A nylon collar slides along a robot's extending boom and keeps its W-shaped section in form; this part sits on the collar's front face and takes the rubbing. Seen from the front, with the boom's middle as datum, the section has four straps, each 20.1 × 1.6 mm and covered in polypropylene ribbon, with their centres at 6.1 and 17.4 mm on either side, leaning 33° so that each side forms an upright V. Where the two inner straps meet, a seam of 0.3 mm thread joins their ribbons, its top 8.25 mm above the middle. The collar's own slot follows the section with 0.3 mm of play. The collar's face is 52 mm wide and reaches from 13.5 mm below to 14 mm above the middle, and a round stop of 11.6 mm bears on it 5.5 mm below the middle. Two light tapes pull the collar with 2 N forward and 0.8 N back over a run of 775 mm. Five are needed each year, for dry rooms.

Ribbon sliding on a plate calls for a slippery, wear-resistant plastic, and the shape is flat, so I laser-cut it from 2 mm acetal sheet. When it wears, a new one costs little and the collar stays.

The plate is 52 mm wide and covers only the upper half of the section, from 1 mm to 11.3 mm above the middle. That leaves the stop's place free. The plate slides on over the boom's end together with the collar. Two teeth reach down into the Vs, each about 10 mm wide at its foot, and the plate's ends pass round the outer straps. All these edges follow the ribbon with 0.3 mm of play, enough to slide and little enough to hold the lean. The collar's slot has the same 0.3 mm, at which its nylon rubs too. So I ask the collar's designer to open the slot to 0.7 mm of play before the parts are made; the plate's edges then stand 0.4 mm proud of it, and still 0.25 mm if the plate sits 0.15 mm off in its screw holes.

Above the ridges a bridge of about 2 mm joins the teeth, ample for a few newtons. At the middle ridge, an edge that followed the ribbon would run down to a point 8.34 mm above the middle, only 0.09 mm over the seam, so it would ride on the thread and wear it. There the edge is level instead, 9.25 mm above the middle and 1 mm over the seam; the bridge keeps its 2 mm. The collar's slot has the same point, and opening the slot lifts it only to 8.82 mm, below the plate's level edge. I ask the collar's designer to trim it off too, level at 9.8 mm, or the nylon comes down on the thread as the plate wears. Four small screws go through the teeth, where there is most material.

CAD program (OpenSCAD, mm):

```openscad
/*
Collar comb. The wear plate by which the sliding collar rides on the boom.
The plate lies flat: x runs across and y up from the boom's middle, which the names and notes below call y and z; the part's z runs forward from the collar's face.
*/

$fn = 96;

STRIP_T = 0.5;
STRIP_W = 19;
TAPE_T = 0.08;
RIBBON_T = 0.45;
// each open strip's lean from upright, and the spacings there
FOLD = 33;
OPEN_STRIP_PITCH = 11.3;
OPEN_PAIR_PITCH = 23.55;
SLIT_PLAY = 0.3;
COLLAR_Y = 26;
// the plate on the collar's front
COMB_T = 2;
COMB_Z = [1, 11.3];
COMB_SCREW_Y = [7.5, 16];
COMB_SCREW_Z = 8.3;
COMB_SCREW_R = 1.25;
CORNER_R = 0.5;

SIDES = [-1, 1];  // left, right

// Half the length and half the thickness of a strip in its ribbon, with play.
high = STRIP_W / 2 + TAPE_T + RIBBON_T + SLIT_PLAY;
thick = STRIP_T / 2 + TAPE_T + RIBBON_T + SLIT_PLAY;

// A point (y, z) of an open strip's section, about the boom's middle.
function strip_point(pair, side, along, across) = [
    (pair * OPEN_PAIR_PITCH + side * OPEN_STRIP_PITCH) / 2
        + side * (along * sin(FOLD) + across * cos(FOLD)),
    along * cos(FOLD) - across * sin(FOLD)
];

function arm(pair, side) = [
    strip_point(pair, side, -high, thick),
    strip_point(pair, side, high, thick),
    strip_point(pair, side, high, -thick)
];

// The outside of a pair in its ribbon: a V when open.
function pair_section(pair) =
    let (
        crotch = (thick * cos(FOLD) - OPEN_STRIP_PITCH / 2) / sin(FOLD),
        left = arm(pair, -1)
    )
    concat(
        arm(pair, 1),
        [strip_point(pair, 1, crotch, -thick)],
        [left[2], left[1], left[0]]
    );

module zigzag_slit() {
    for (pair = SIDES)
        polygon(pair_section(pair));
}

// The space under the middle ridge, between the two inner strips.
module middle_gap() {
    top = strip_point(1, -1, high, 0);
    bottom = strip_point(1, -1, -high, 0);
    polygon([top, bottom, [-bottom[0], bottom[1]], [-top[0], top[1]]]);
}

// Two teeth that lie in the boom's grooves. Over the middle ridge the edge is level, clear of the ribbons' seam.
module comb_outline() {
    corner = pair_section(1)[4];  // the slit's top corner beside the middle
    difference() {
        offset(r = CORNER_R) offset(delta = -CORNER_R)
            translate([-COLLAR_Y, COMB_Z[0]])
                square([2 * COLLAR_Y, COMB_Z[1] - COMB_Z[0]]);
        union() {
            zigzag_slit();
            middle_gap();
            translate([-corner[0], corner[1] - 1])
                square([2 * corner[0], 1]);
        }
        for (side = SIDES, y = COMB_SCREW_Y)
            translate([side * y, COMB_SCREW_Z])
                circle(COMB_SCREW_R);
    }
}

linear_extrude(COMB_T)
    comb_outline();
```
